The piston joins a ball nut to the hollow rod of an electric cylinder (400 a year), inside a 63 mm aluminium bore, and carries 12 kN both ways and 21 N m. From the rod's rear face as datum, the rod has a 34 mm pilot bore 5 mm deep and an M33 x 1.5 thread to 21 mm, the nut's 36 mm body starts 4 mm behind (its first 7 mm are only 34 mm across, which leaves air a way round) and its flange 44 mm behind, with six M6 screws on a 47 mm circle (level and ±45 degrees, each side) reaching 15 mm forward, and a 20 mm screw runs through. A fixed key 10 mm wide reaches down to 24.3 mm above the axis, on which a guide block 18 x 30 mm rides, centred 27 mm behind the datum with its base at 21.5 mm; two guide rings 8 x 1.5 mm and a magnet strip 6 x 2.8 mm ride along, air in the rod must escape, and at the front a 47 x 55 mm rubber ring, sunk 1 mm in a 55 mm well, gives 2 mm before metal meets.

The piston's threads must hold 12 kN, so it is turned from 7075-T6, a strong aluminium, then drilled and milled. It surrounds the nut's body, and its 20 mm nipple screws into the rod.

In pull, the six M6 screws carry 12,000/6/20.1 = 100 MPa beyond preload, in threads 17 mm deep. The nipple's relief, 30.7 mm outside and 22 mm inside, has 360 mm² and sees 33 MPa. The web between nipple and nut is 3.5 mm thick; it bends in pull and needs a load test.

The body is 62 mm across, so only the guide rings touch the bore. The magnet's groove lies between theirs. A 12 mm channel clears the key by 1 mm a side, and a pocket in it holds the guide block. A 3 mm hole into the channel lets the rod breathe.

A 54 mm nose stands 3 mm ahead of the main face: 1 mm to reach the sunk rubber and 2 mm to squeeze it.

The model, in build123d:

```python
"""Piston. Surrounds the ball nut and screws into the rod; a hole in the key's channel lets the air in the rod out."""

import math
from build123d import *

STROKE, SPARE, CRUSH = 200, 5, 2  # a buffer stands SPARE past each end, and metal meets when it has given CRUSH
SLIP = 0.04  # play of a spigot, off its diameter
LEAD_IN = 0.5
DRILL_ANGLE = 140
CORE = {5: 4.2, 6: 5, 8: 6.8, 10: 8.5, 12: 10.2}
RELIEF_W = 3
RELIEF_DROP = 2.3
BORE = 63
FLANGE_T = 25
SPIGOT_L = 5
BUSH_L = 20
BUSH_AT = 1
FRONT_BUFFER_T = 8
ROD_M = 33
ROD_PILOT_D = 34
NIPPLE_PILOT_L = 3.5
PISTON_D, PISTON_L, NOSE_D = 62, 44, 54
ROD_SEAT_D, ROD_SEAT_L, ROD_SEAT_CHAMFER = 42, 6, 1.5  # passes inside the front buffer
PISTON_NIPPLE_L, PISTON_BORE, PISTON_WALL = 20, 22, 3.5
STRIP_AT = (12, 34)
STRIP_W = 8
STRIP_GROOVE_D = 59.8
MAGNET_AT = 24
MAGNET_W = 6
MAGNET_GROOVE_D = 56
VENT_D, VENT_AT = 3, 9
NUT_M = 6
NUT_TAP = 17
NUT_DRILL = 21
CHANNEL_W, CHANNEL_FLOOR = 12, 23.5
SHOE_W = 18
SHOE_L = 30
SHOE_R = 3.5
SHOE_AT = 12
SHOE_FLOOR = 21.5
NUT_D = 36
NUT_PCD = 47
NUT_HOLE_ANGLES = (-45, 0, 45, 135, 180, 225)
WELL_AT = BUSH_AT + BUSH_L
PISTON_X = WELL_AT + FRONT_BUFFER_T + SPARE + STROKE - ROD_SEAT_L
NOSE_L = FLANGE_T + SPIGOT_L + CRUSH + SPARE + STROKE - PISTON_X


def polar(r, angle):
    return r * math.cos(math.radians(angle)), r * math.sin(math.radians(angle))


def half_section(*outline):
    """The sketch of a turned shape, from its (diameter, z) corners."""
    with BuildSketch(Plane.XZ) as sketch:
        with BuildLine():
            Polyline(*[(d / 2, z) for d, z in outline], close=True)
        make_face()
    return sketch.sketch


def room(*outline):
    """The sketch of what a boring bar takes out, from the (diameter, z) corners of its wall."""
    return half_section((0, outline[0][1]), *outline, (0, outline[-1][1]))


def disc(d, z0, z1, at=((0, 0),), mode=Mode.ADD):
    with Locations(*[(x, y, (z0 + z1) / 2) for x, y in at]):
        Cylinder(d / 2, abs(z1 - z0), mode=mode)


def bore(d, z0, z1, at=((0, 0),)):
    disc(d, z0, z1, at, Mode.SUBTRACT)


def drilled(d, depth, places):
    """Blind holes that end in the drill's point; each place's z points out of the metal."""
    point = d / 2 / math.tan(math.radians(DRILL_ANGLE / 2))
    with BuildPart(mode=Mode.PRIVATE) as hole:
        revolve(half_section((0, 0), (d, 0), (d, -depth), (0, -depth - point)), Axis.Z)
    for place in places:
        add(place * hole.part, mode=Mode.SUBTRACT)


def tapped(m, thread, depth, z, at):
    """Blind threads, down from the face at z."""
    bore(m, z - thread, z, at)
    drilled(CORE[m], depth, [Pos(x, y, z) for x, y in at])


def cross_hole(d, start, way, length):
    with Locations(Plane(start, z_dir=way)):
        Cylinder(d / 2, length, align=(Align.CENTER, Align.CENTER, Align.MIN), mode=Mode.SUBTRACT)


NUT_HOLES = [polar(NUT_PCD / 2, a) for a in NUT_HOLE_ANGLES]


def nipple(length):
    """The corners of a threaded nipple for the rod, from its shoulder at 0 to its end."""
    pilot, relief, d = NIPPLE_PILOT_L, NIPPLE_PILOT_L + RELIEF_W, ROD_PILOT_D - SLIP
    return [(d, 0), (d, pilot), (ROD_M - RELIEF_DROP, pilot), (ROD_M - RELIEF_DROP, relief), (ROD_M, relief), (ROD_M, length - 1), (ROD_M - 2, length)]


PISTON_GROOVES = [(STRIP_GROOVE_D, z, STRIP_W) for z in STRIP_AT] + [(MAGNET_GROOVE_D, MAGNET_AT, MAGNET_W)]
PISTON_BODY = [
    (ROD_SEAT_D - 2 * ROD_SEAT_CHAMFER, 0), (ROD_SEAT_D, ROD_SEAT_CHAMFER), (ROD_SEAT_D, ROD_SEAT_L),
    (NOSE_D - 2 * LEAD_IN, ROD_SEAT_L), (NOSE_D, ROD_SEAT_L + LEAD_IN), (NOSE_D, NOSE_L),
    (PISTON_D - 2 * LEAD_IN, NOSE_L), (PISTON_D, NOSE_L + LEAD_IN), (PISTON_D, PISTON_L - LEAD_IN), (PISTON_D - 2 * LEAD_IN, PISTON_L),
]
PISTON_INSIDE = [(NUT_D + 2 * LEAD_IN, PISTON_L), (NUT_D, PISTON_L - LEAD_IN), (NUT_D, PISTON_WALL), (PISTON_BORE, PISTON_WALL), (PISTON_BORE, -PISTON_NIPPLE_L)]

with BuildPart() as piston:
    revolve(room(*[(d, -z) for d, z in nipple(PISTON_NIPPLE_L)[::-1]], *PISTON_BODY), Axis.Z)
    revolve(room(*PISTON_INSIDE), Axis.Z, mode=Mode.SUBTRACT)
    for d, z, w in PISTON_GROOVES:
        revolve(half_section((d, z), (BORE, z), (BORE, z + w), (d, z + w)), Axis.Z, mode=Mode.SUBTRACT)
    with Locations((0, CHANNEL_FLOOR, 0)):
        Box(CHANNEL_W, PISTON_D, PISTON_L, align=(Align.CENTER, Align.MIN, Align.MIN), mode=Mode.SUBTRACT)
    with BuildSketch(Plane.XZ.offset(-SHOE_FLOOR)):
        with Locations((0, SHOE_AT + SHOE_L / 2)):
            RectangleRounded(SHOE_W, SHOE_L, SHOE_R)
    extrude(amount=-PISTON_D, mode=Mode.SUBTRACT)
    tapped(NUT_M, NUT_TAP, NUT_DRILL, PISTON_L, NUT_HOLES)
    cross_hole(VENT_D, (0, 0, VENT_AT), (0, 1, 0), PISTON_D)

result = piston.part
```
